A lamp tower stands on a robot whose thin deck can't bear it, so this part takes the tower's foot down to the floor plate, 105.5 mm below the deck's underside. From the tower's axis, the foot has six M5 screws on a 105 mm circle, the first 30 degrees from the length, two 8 mm guide pins at 55 mm radius and 60 degrees to each side of the length, a 36 x 26 mm connector in the middle with screws 49 mm apart, and a 16 x 9 mm one 30.5 mm to the side with screws 25 mm apart, both mating with sockets held below by M3 studs, 72 and 46 mm apart; three ballasts, 220 x 30 x 28 mm at 32 mm pitch, lie lengthwise on the floor plate underneath, 24 wires must get out to them at one end and the smaller socket's lead at the other, and battery bays leave 134 mm of width. The worst load is a level push of 28 N, 1,095 mm above the floor plate, and 20 are needed a year, for a dry interior.

The push makes 28 N x 1.095 m = 31 N m at the floor plate. A folded steel table spreads that over four feet: across their 116 mm pitch it lifts each of the two feet on one side with about 130 N. At 20 a year, one laser-cut blank of 1.9 mm steel, bent and zinc plated, is the simplest way to make it.

The top is 128 x 132 mm, which fits between the battery bays. It has clinch nuts for the tower's screws, close holes for the guide pins, openings for both connectors and studs for their sockets.

The legs stand across the ballasts. Each has an arch 100 mm wide and 48 mm high over the 94 mm that the three take up, so the bridge goes down over them. An 80 x 20 mm window higher in each leg lets the wires out through a grommet.

The toes fold outward, where a screwdriver reaches them. Their 5 mm holes allow for the error of two bends in a row.

The model, in CadQuery:

```python
"""Bridge. Carries the tower's foot over the ballasts, down to the floor plate. The underside of its top is z = 0."""

from math import cos, radians, sin
import cadquery as cq

T_DECK = 1.52
T_FLOOR = 1.9
RADIUS = {T_DECK: 2, T_FLOOR: 2}
LOOSE = {4: 5, 5: 7}  # where a screw meets a welded or much-bent piece
CLINCH = {4: (5.4, 7.9, 2), 5: (6.4, 8.7, 2)}  # hole, body, height
FLOOR, DECK = 28, 135  # upper faces, above the ground
BRIDGE_L, BRIDGE_W, ARCH_H, TOE_W, TOE_L, TOE_SCREW = 128, 132, 44, 16, 18, 11
WINDOW_L, WINDOW_H, WINDOW_Z = 80, 20, 112
LAMPS = 6
FLANGE_PCD = 61
FOOT_PCD = 105
LOCATOR_D = 8
LOCATOR_R = 55
LAMP_PLUG, SIGNAL_PLUG = (36, 26, 49), (16, 9, 25)  # length, width, pitch of the screws
LAMP_STUDS, SIGNAL_STUDS = 72, 46
UNDER_DECK = DECK - T_DECK
LOBES = [k * 360 / LAMPS for k in range(LAMPS)]
BETWEEN = 180 / LAMPS


def polar(r, angle):
    return r * cos(radians(angle)), r * sin(radians(angle))


def circle_of(pcd, count, start=0):
    return [polar(pcd / 2, start + k * 360 / count) for k in range(count)]


def pair(pitch, at=(0, 0)):
    return [(at[0] + i * pitch / 2, at[1]) for i in (-1, 1)]


TOWER_SCREWS = circle_of(FOOT_PCD, LAMPS, BETWEEN)
FLANGE_SCREWS = circle_of(FLANGE_PCD, LAMPS, BETWEEN)
SIGNAL_AT = FLANGE_SCREWS[4]  # the smaller connector's middle, 30.5 to the side; the other five places aren't used here
LOCATORS = [polar(LOCATOR_R, LOBES[k]) for k in (1, -1)]  # off the middle, so that the tower goes on one way only
SOCKET_BOLTS = pair(LAMP_STUDS) + pair(SIGNAL_STUDS, SIGNAL_AT)

t, r = T_FLOOR, RADIUS[T_FLOOR]
back = r + t  # from a bend's outer corner to where its radius begins
half, leg = BRIDGE_L / 2 - back, UNDER_DECK - FLOOR - 2 * back
outside = BRIDGE_L / 2
low = -r - leg  # where the walls bend into the feet

# half of the folded strip, then the other half
bridge = (
    cq.Workplane("XZ")
    .moveTo(0, t)
    .lineTo(half, t)
    .tangentArcPoint((outside, -r), relative=False)
    .lineTo(outside, low)
    .tangentArcPoint((outside + r, low - r), relative=False)
    .lineTo(outside + TOE_L, low - r)
    .lineTo(outside + TOE_L, low - back)
    .lineTo(outside + r, low - back)
    .tangentArcPoint((outside - t, low), relative=False)
    .lineTo(outside - t, -r)
    .tangentArcPoint((half, 0), relative=False)
    .lineTo(0, 0)
    .close()
    .extrude(BRIDGE_W / 2, both=True)
    .mirror("YZ", union=True)
)

# arch between the feet, and windows in the walls
arch = (
    cq.Workplane("XY")
    .box(2 * (outside + TOE_L) + 2, BRIDGE_W - 2 * TOE_W, 2 * ARCH_H)
    .edges("|X")
    .fillet(6)
    .translate((0, 0, low))
)
window = (
    cq.Workplane("YZ", origin=(0, 0, -r - (UNDER_DECK - back - WINDOW_Z)))
    .slot2D(WINDOW_L, WINDOW_H)
    .extrude(BRIDGE_L, both=True)
)
bridge = bridge.cut(arch).cut(window)

# feet
bridge = bridge.faces("<X or >X").edges("|Z").fillet(6)
toe_holes = (
    cq.Workplane("XY", origin=(0, 0, low - back - 1))
    .rarray(2 * (outside + TOE_SCREW), BRIDGE_W - TOE_W, 2, 2)
    .circle(LOOSE[4] / 2)
    .extrude(t + 2)
)
bridge = bridge.cut(toe_holes)

# openings for the connectors
for (x, y), (_, width, screws) in (((0, 0), LAMP_PLUG), (SIGNAL_AT, SIGNAL_PLUG)):
    opening = cq.Workplane("XY").box(screws + 9, width + 3, 3 * t).edges("|Z").fillet(4)
    bridge = bridge.cut(opening.translate((x, y, t / 2)))

# round holes in the top
for spots, d in ((TOWER_SCREWS, CLINCH[5][0]), (SOCKET_BOLTS, 3), (LOCATORS, LOCATOR_D + 0.4)):
    holes = cq.Workplane("XY", origin=(0, 0, -1)).pushPoints(spots).circle(d / 2).extrude(t + 2)
    bridge = bridge.cut(holes)

result = bridge
```
